Design the rear half of a small drone camera's housing. The housing tilts 90° nose down, driven by a servo inside it. Datum: middle of the tilt axis; x along it, y aft, z up.

- Front half: meets yours at y 0. Width 16.6 at z −12.2, 18.0 at −1.6, 22.8 at 14.0. It has half-barrels round the axis, 13.2 across, out to x ±15.7.
- In its face: 1.4 mm holes at (±8.7, 11.3), and bosses for 1.4 mm screws at (±5.3, −9.1).
- Servo: 12.4 wide, z −4 to 12, y ±4, shaft on the axis. It gives 20 N mm at its peak and is pushed sideways when its shaft is pressed home.
- Fixed 6 mm journals enter along the axis from both sides.
- A 6 mm flat cable and three 0.6 mm wires leave aft between z −5.2 and −2.7. The wires end in a plug, 5 x 2.8 across, that has to pass the same way.
- Fixed parts: a ceiling 15.6 above the axis, a bar 15.4 behind it.

Dry outdoor use. 100,000 a year.

The servo has to sit exactly on the tilt axis, so the housing itself is its cradle. I mould it in ABS with 1.1 mm walls, opening at the joint face.

Two ribs across and two upright, each about 1 mm thick, tie the cradle to the walls. A pocket 4 mm deep is cut into them, with 0.04 to 0.08 mm of play a side. The ribs hold the case at its ends and from behind, and take the push when the shaft is pressed home.

Half-barrels match the front half, with a 6.3 mm bore for the 6 mm journals. Two 1.3 mm dowels at the top align the halves, and two screws from behind close them at the bottom, with 1 mm of plastic under each head.

A 9.4 x 4 mm slot lets the flat cable and the wires out side by side. The plug, 5 x 2.8, goes through it first, before the servo is seated and the flat cable is threaded.

The top rear edge is bevelled. As the camera tilts, that corner swings through a radius of 14.6 mm and clears the ceiling by 1 mm.

CAD program (FreeCAD, mm):

```python
"""Camera back. ."""

import math
import FreeCAD as App
import Part
from FreeCAD import Vector

SIDES = (1, -1)  # left, right
DRAFT = 1.0
SLIGHT = 0.6
SMALL_CLEAR = 1.7
SMALL_HEAD_ROOM = 3.0
CAMERA_FACE = [(8.3, -12.2, 1.4), (9.0, -1.6), (11.4, 14.0, 2)]  # x, z at the seam
CAMERA_BACK = 6.6
CAMERA_WALL = 1.1
BARREL_D, BARREL_END, JOURNAL_D = 13.2, 15.7, 6.0
CAMERA_SCREW, CAMERA_DOWEL, DOWEL_D = (5.3, -9.1), (8.7, 11.3), 1.3  # x, z
CAMERA_WAY = (9.4, -6.1, -2.1)  # in the back, for the flat cable beside the servo's lead and plug: width, from z, to z
SERVO = (12.4, 8, 16)
SERVO_SHAFT = 4
FLAT = App.Placement()
SIDE_VIEW = App.Placement(Vector(), App.Rotation(Vector(1, 1, 1), 120))  # (y, z), at x
END_VIEW = App.Placement(Vector(), App.Rotation(Vector(1, 0, 0), 90))  # (x, z), at -y


def slope(degrees):
    return math.tan(math.radians(degrees))


def both(half):
    """A symmetric outline from its corners at x >= 0."""
    return [*half, *[(-c[0], *c[1:]) for c in reversed(half) if c[0]]]


def oblong(x0, x1, y0, y1, r=0):
    return [(x0, y0, r), (x1, y0, r), (x1, y1, r), (x0, y1, r)]


def outline(corners, at=0.0, grow=0.0, plane=FLAT):
    """The wire through corners (x, y, radius), moved outward by grow, at a height over the plane."""
    spots = [Vector(c[0], c[1], at) for c in corners]
    hand = math.copysign(1, sum(a.cross(b).z for a, b in zip(spots, spots[1:] + spots[:1])))
    bends = []
    for k, here in enumerate(spots):
        come = (here - spots[k - 1]).normalize()
        go = (spots[(k + 1) % len(spots)] - here).normalize()
        here = here + (come + go).cross(Vector(0, 0, hand)) * (grow / (1 + come.dot(go)))
        r = corners[k][2] if len(corners[k]) > 2 else 0
        if r:
            r = max(r + grow * math.copysign(1, hand * come.cross(go).z), 0.2)
            half = math.acos(come.dot(go)) / 2
            middle = here + (go - come).normalize() * (r / math.cos(half) - r)
            bend = [here - come * (r * math.tan(half)), middle, here + go * (r * math.tan(half))]
        else:
            bend = [here]
        bends.append([plane.multVec(p) for p in bend])
    edges = []
    for bend, after in zip(bends, bends[1:] + bends[:1]):
        if len(bend) == 3:
            edges.append(Part.Arc(*bend).toShape())
        edges.append(Part.LineSegment(bend[-1], after[0]).toShape())
    return Part.Wire(edges)


def prism(corners, start, end, draft=DRAFT, grow=0.0, plane=FLAT):
    """An outline drawn from start to end, narrowing by the draft."""
    first = outline(corners, start, grow, plane)
    if not draft:
        return Part.Face(first).extrude(plane.Rotation.multVec(Vector(0, 0, end - start)))
    last = outline(corners, end, grow - abs(end - start) * slope(draft), plane)
    return Part.makeLoft([first, last], True, True)


def stack(corners, levels, plane=FLAT):
    """An outline through levels (height, grow): chamfers and double draft."""
    return Part.makeLoft([outline(corners, at, grow, plane) for at, grow in levels], True, True)


def peg(at, d, start, end, draft=SLIGHT, plane=FLAT):
    """A boss or core pin, d across at start, narrowing toward end."""
    foot = plane.multVec(Vector(at[0], at[1], start))
    way = plane.Rotation.multVec(Vector(0, 0, math.copysign(1, end - start)))
    long = abs(end - start)
    if draft:
        return Part.makeCone(d / 2, d / 2 - long * slope(draft), long, foot, way)
    return Part.makeCylinder(d / 2, long, foot, way)


def block(x0, x1, y0, y1, z0, z1):
    return Part.makeBox(abs(x1 - x0), abs(y1 - y0), abs(z1 - z0), Vector(min(x0, x1), min(y0, y1), min(z0, z1)))


def spots(at):
    return [(s * at[0], at[1]) for s in SIDES]


AXLE = SIDE_VIEW  # across the tilt axis, at x


def barrels(inset):
    """The trunnions, or with an inset their rooms."""
    r, end = BARREL_D / 2 - inset, BARREL_END - 2 * inset
    if inset:
        half = [(end + 0.3, 0), (end, r - 0.7), (end - 1.5, r - 0.7), (end - 2.2, r)]
    else:
        half = [(end + 0.1, 0), (end - 0.3, r - 0.7), (end - 2.2, r - 0.7), (end - 2.9, r)]
    points = [Vector(x, -y, 0) for x, y in both(half)]
    profile = Part.Face(Part.makePolygon(points + points[:1]))
    return profile.revolve(Vector(0, 0, 0), Vector(1, 0, 0), 360)


def camera_room(start, end, inset=CAMERA_WALL):
    return prism(both(CAMERA_FACE), start, end, 1.5, -inset, END_VIEW)


top = CAMERA_FACE[-1][1]


def bevel(wall):
    corners = [(CAMERA_BACK - 3.2, top + 1 - 1.4 * wall), (CAMERA_BACK + 2, top - 4.2 - 1.4 * wall), (CAMERA_BACK + 2, top + 1)]
    return prism(corners, -20, 20, 0, plane=SIDE_VIEW)


inside = camera_room(0.1, CAMERA_WALL / 2 - CAMERA_BACK, CAMERA_WALL / 2).cut(bevel(CAMERA_WALL / 2))
inside = inside.fuse(barrels(CAMERA_WALL / 2).common(block(-11.5, 11.5, -1, 9, -9, 9))).removeSplitter()

back = stack(both(CAMERA_FACE), [(0, 0), (0.6 - CAMERA_BACK, -0.15), (-CAMERA_BACK, -0.7)], END_VIEW).cut(bevel(0))
back = back.fuse(barrels(0).common(block(-20, 20, 0, CAMERA_BACK - 0.1, -20, 20))).removeSplitter()
back = back.cut(camera_room(0.1, CAMERA_WALL - CAMERA_BACK).cut(bevel(CAMERA_WALL)))
back = back.cut(barrels(CAMERA_WALL).common(block(-20, 20, -1, CAMERA_BACK - CAMERA_WALL - 0.1, -20, 20)))
back = back.cut(peg((0, 0), JOURNAL_D + 0.3, -20, 20, 0, AXLE))
back = back.fuse([peg(p, SMALL_HEAD_ROOM + 2, 0, 0.7 - CAMERA_BACK, -SLIGHT, END_VIEW) for p in spots(CAMERA_SCREW)]).removeSplitter()
back = back.cut([peg(p, SMALL_HEAD_ROOM, -1.0, -9, -SLIGHT, END_VIEW) for p in spots(CAMERA_SCREW)] + [peg(p, SMALL_CLEAR, 1, -3, 0, END_VIEW) for p in spots(CAMERA_SCREW)])
back = back.fuse([peg(p, DOWEL_D + 2, 0, -CAMERA_BACK, -SLIGHT, END_VIEW).common(inside) for p in spots(CAMERA_DOWEL)]).removeSplitter()
back = back.fuse([peg(p, DOWEL_D, -0.5, 1.4, 0, END_VIEW) for p in spots(CAMERA_DOWEL)] + [peg(p, DOWEL_D, 1.4, 1.8, 25, END_VIEW) for p in spots(CAMERA_DOWEL)]).removeSplitter()
# the servo's cradle: ribs to the walls hold it on the tilt axis, and back it when its shaft is pressed home
ribs = [*[oblong(-BARREL_END, BARREL_END, z - 0.5, z + 0.5) for z in (4.2, 8.6)], *[oblong(x - 0.5, x + 0.5, -7, top) for x in (-5.4, 5.4)]]
back = back.fuse([prism(rib, 0, -CAMERA_BACK, -SLIGHT, plane=END_VIEW).common(inside) for rib in ribs]).removeSplitter()
case = oblong(-SERVO[0] / 2, SERVO[0] / 2, -SERVO_SHAFT, SERVO[2] - SERVO_SHAFT)
back = back.cut(stack(case, [(0.1, 0.45), (-0.5, 0.08), (-SERVO[1] / 2, 0.04)], END_VIEW))
back = back.cut(prism(oblong(-CAMERA_WAY[0] / 2, CAMERA_WAY[0] / 2, *CAMERA_WAY[1:], 0.6), -SERVO[1] / 2, -9, 0, plane=END_VIEW))

result = back.removeSplitter()
Part.show(result)
```
